A hand-switched lifting magnet needs a lid that guides its spindle, ends the half turn between on and off, and latches both positions. The steel body's top is 62 × 40 mm, with M4 threads 9 mm deep at 25 mm each side of the centre on the long axis; from its centre rises a 9.94 mm spindle, and a 3 mm dowel that turns with it stands 3.5 mm above the top at 13.5 mm radius. A 3 mm cross pin in the knob must rest with its axis 19.5 mm above the body and clear the latch when lifted 3.5 mm; the knob's hub has an 18.6 mm bore, and its pointer lies along the long axis in both positions, square to the pin and opposite the dowel. Seen from above, it turns clockwise from on to off. It is switched by hand, outdoors. When on, the magnet that turns with the spindle is repelled by a fixed one below it, and presses the spindle's shoulder up against the lid with up to some 200 N (0.65 T over a 38 mm disc), through a 20 mm washer that lies flush with the body's top. Five are needed a year.

The lid must not conduct the magnets' field from pole to pole, so it is aluminium, milled from 6061-T6 plate to the body's outline.

The plate is 14 mm thick. A boss of 18 mm diameter rises 7 mm more and fits inside the knob with 0.3 mm all round. Through the middle runs a 10 mm reamed bore, 21 mm long, which guides the spindle.

On and off lie half a turn apart, so one straight groove across the boss latches both. It is 3.3 mm wide and 3 mm deep, and the 3.5 mm lift clears it by 0.5 mm.

A curved slot in the underside, 4 mm wide and 4.5 mm deep, stops the dowel at both ends and leaves 1 mm above it. The screw heads sink 5 mm. The two screws also hold the lid against the magnets' push: 100 N each, or 11 MPa in the 8.78 mm² of an M4. A tick and a dot, cut 0.5 mm deep, mark on and off.

CAD program (FreeCAD, mm):

```python
"""Magnet cap."""

from math import cos, degrees, radians, sin
import FreeCAD as App
import Part
from FreeCAD import Vector

MAGNET_W = 62
MAGNET_DEEP = 40
MAGNET_CAP = 14
MAGNET_SCREW = 25
MARK_X = 16.5
SPINDLE_D = 10
KNOB_TURN = 180
KNOB_DOWEL = 13.5
LATCH_D = 18
LATCH_HIGH = 7
LATCH_DEEP = 3
LATCH_SLOT = 3.3
CLEAR = {3: 3.4, 4: 4.5, 5: 5.5, 6: 6.6, 8: 9}
Z = Vector(0, 0, 1)
SIDES = (1, -1)  # toward +x, toward -x


def oblong(x0, x1, y0, y1, start, end, r=0):
    block = Part.makeBox(x1 - x0, y1 - y0, end - start, Vector(x0, y0, start))
    if r:
        upright = [e for e in block.Edges if e.BoundBox.ZLength > (end - start) / 2]
        block = block.makeFillet(r, upright)
    return block


def disc(d, start, end, x=0, y=0):
    return Part.makeCylinder(d / 2, end - start, Vector(x, y, start))


def curved_slot(r, middle, half, width, start, end):
    def polar(radius, angle):
        a = radians(angle)
        return Vector(radius * cos(a), radius * sin(a), start)

    def tip(angle, way):
        a = radians(angle)
        return polar(r, angle) + Vector(-sin(a), cos(a), 0) * (way * width / 2)

    inner, outer = r - width / 2, r + width / 2
    a0, a1 = middle - half, middle + half
    arcs = [
        Part.Arc(polar(outer, a0), polar(outer, middle), polar(outer, a1)),
        Part.Arc(polar(outer, a1), tip(a1, 1), polar(inner, a1)),
        Part.Arc(polar(inner, a1), polar(inner, middle), polar(inner, a0)),
        Part.Arc(polar(inner, a0), tip(a0, -1), polar(outer, a0)),
    ]
    face = Part.Face(Part.Wire([arc.toShape() for arc in arcs]))
    return face.extrude(Z * (end - start))


def stop_slot(r, middle, limit, dowel, width, start, end):
    """The slot whose ends a dowel meets after limit degrees each way."""
    return curved_slot(r, middle, limit - degrees((width - dowel) / 2 / r), width, start, end)


def seat(point, way, d, depth, lead=0.5):
    """Reamed through hole with a lead-in."""
    return [
        Part.makeCylinder(d / 2, depth, point, way),
        Part.makeCone(d / 2 + lead, d / 2, lead, point, way),
    ]


def counterbore(point, way, size, depth, deep):
    head = size * 1.5 + 2
    return [
        Part.makeCylinder(head / 2, deep, point, way),
        Part.makeCylinder(CLEAR[size] / 2, depth, point, way),
    ]


def magnet_plan(start, end):
    return oblong(-MAGNET_W / 2, MAGNET_W / 2, -MAGNET_DEEP / 2, MAGNET_DEEP / 2, start, end, 3)


def make_magnet_cap():
    """The knob's pin drops into the groove of its boss, at on and at off."""
    top = MAGNET_CAP + LATCH_HIGH
    cap = magnet_plan(0, MAGNET_CAP).fuse(disc(LATCH_D, MAGNET_CAP, top))
    cuts = [oblong(-LATCH_SLOT / 2, LATCH_SLOT / 2, -LATCH_D, LATCH_D, top - LATCH_DEEP, top)]
    cuts += seat(Vector(0, 0, 0), Z, SPINDLE_D, top)
    cuts.append(stop_slot(KNOB_DOWEL, -KNOB_TURN / 2, KNOB_TURN / 2, 3, 4, 0, 4.5))
    for s in SIDES:
        cuts += counterbore(Vector(s * MAGNET_SCREW, 0, MAGNET_CAP), -Z, 4, MAGNET_CAP, 5)
    # the knob points to a tick when on, to a dot when off
    cuts.append(oblong(-MARK_X - 3, -MARK_X + 3, -1.3, 1.3, MAGNET_CAP - 0.5, MAGNET_CAP, 1.2))
    cuts.append(disc(4, MAGNET_CAP - 0.5, MAGNET_CAP, MARK_X))
    for tool in cuts:
        cap = cap.cut(tool)
    return cap.removeSplitter()


result = make_magnet_cap()
Part.show(result)
```
